Two wiper levers are kept in step by a rod with a ball socket at each end, 368.6 mm between ball centres. Each socket is pressed into a 16.5 mm hole in flat plate 2 mm thick, has a 19.5 mm flange, and holds its ball's centre in the middle of the plate. One ball enters from above and the other from below, each with a foam ring of 22 mm diameter round its neck. Snow can load the rod with 1,100 N, pushing or pulling. It swings in spray under the cowl, and 50,000 are needed a year.

Pushing decides the section. A flat 25 × 2 mm strip would buckle at π²EI/L² = 255 N. The same sheet pressed to a channel 16 mm wide and 10 mm high has an I of about 530 mm⁴ and buckles at about 8 kN.

The link is S355 strip, blanked, pressed and zinc plated. Its ends stay flat and 25 mm wide for the sockets, and ramp gently into the channel. The channel's floor drops 3.5 mm below the eyes, which brings its centroid within 0.8 mm of the line between the balls, so the load hardly bends it.

The smallest section is beside an eye: 1,100 / ((25 - 16.5) × 2) = 65 MPa. There is also a 4 mm hole in the floor, 45 mm from one eye.

The part in FreeCAD (millimetres):

```python
"""Coupling link."""

import math

import FreeCAD as App
import Part
from FreeCAD import Vector

PIVOT_SPACING = 368
ARM_T = 5
FAR_STEP, NEAR_STEP = (23, 10, 40), (23, 6, 30)  # where a lever's step begins, its height and its angle
BALL_HIGH = 10
LINK_T, LINK_WIDE, LINK_BEND_R = 2, 16, 2
LINK_HIGH, LINK_DEEP = 10, 3.5  # the channel, and its floor's drop from the eyes: its centroid lies 0.8 from the line of the balls
EYE_WIDE, EYE_HOLE, FLARE_FROM, FLARE_TO = 25, 16.5, 13, 26
WALL_FROM, WALL_TO = 20, 32  # where the channel's walls rise above the eyes
LINK_HOLE_D = 4
COUPLING_NEAR_HOLE = 45


def channel(long, inset):
    """The room of a link's channel, inset from its outside; it runs out flat at both eyes."""
    eye, bottom = EYE_WIDE + 2 * (LINK_BEND_R + LINK_T), inset - LINK_T / 2
    end = [(-EYE_WIDE, eye, 0), (FLARE_FROM, eye, 0), (FLARE_TO, LINK_WIDE, LINK_DEEP)]
    rows = end + [(long - x, wide, deep) for x, wide, deep in reversed(end)]
    radius, top = LINK_BEND_R + LINK_T - inset, LINK_HIGH + 2 + inset
    mid = radius * (1 - math.sqrt(0.5))
    sections = []
    for x, wide, deep in rows:
        half, low = wide / 2 - inset, bottom - deep
        a = Vector(x, -half, top)
        b = Vector(x, -half, low + radius)
        c = Vector(x, -half + radius, low)
        d = Vector(x, half - radius, low)
        e = Vector(x, half, low + radius)
        f = Vector(x, half, top)
        sections.append(
            Part.Wire(
                [
                    Part.makeLine(a, b),
                    Part.Arc(b, Vector(x, -half + mid, low + mid), c).toShape(),
                    Part.makeLine(c, d),
                    Part.Arc(d, Vector(x, half - mid, low + mid), e).toShape(),
                    Part.makeLine(e, f),
                    Part.makeLine(f, a),
                ]
            )
        )
    return Part.makeLoft(sections, True, True)


FAR_BALL_Z = FAR_STEP[1] - BALL_HIGH  # under the far lever
NEAR_BALL_Z = NEAR_STEP[1] + ARM_T + BALL_HIGH  # above the near lever
COUPLING_LONG = math.hypot(PIVOT_SPACING, NEAR_BALL_Z - FAR_BALL_Z)
COUPLING_HOLES = [COUPLING_LONG - COUPLING_NEAR_HOLE]
long = COUPLING_LONG
holes = COUPLING_HOLES

eye, wall = LINK_T / 2, LINK_HIGH - LINK_DEEP - LINK_T / 2
end = [(-EYE_WIDE, -LINK_HIGH), (-EYE_WIDE, eye), (WALL_FROM, eye), (WALL_TO, wall)]
points = [Vector(x, -EYE_WIDE / 2, z) for x, z in end + [(long - x, z) for x, z in reversed(end)]]
side = Part.Face(Part.makePolygon(points + points[:1])).extrude(Vector(0, EYE_WIDE, 0))

radius, low = (EYE_WIDE + 6) / 2, -2 * LINK_HIGH
near, far = 3, long - 3
slot = Part.Wire(
    [
        Part.makeLine(Vector(near, -radius, low), Vector(far, -radius, low)),
        Part.Arc(Vector(far, -radius, low), Vector(far + radius, 0, low), Vector(far, radius, low)).toShape(),
        Part.makeLine(Vector(far, radius, low), Vector(near, radius, low)),
        Part.Arc(Vector(near, radius, low), Vector(near - radius, 0, low), Vector(near, -radius, low)).toShape(),
    ]
)
outline = Part.Face(slot).extrude(Vector(0, 0, 4 * LINK_HIGH))
for x, diameter in [(0, EYE_HOLE), (long, EYE_HOLE)] + [(x, LINK_HOLE_D) for x in holes]:
    outline = outline.cut(Part.makeCylinder(diameter / 2, 4 * LINK_HIGH, Vector(x, 0, low)))

result = side.common(outline).common(channel(long, 0)).cut(channel(long, LINK_T)).removeSplitter()
Part.show(result)
```
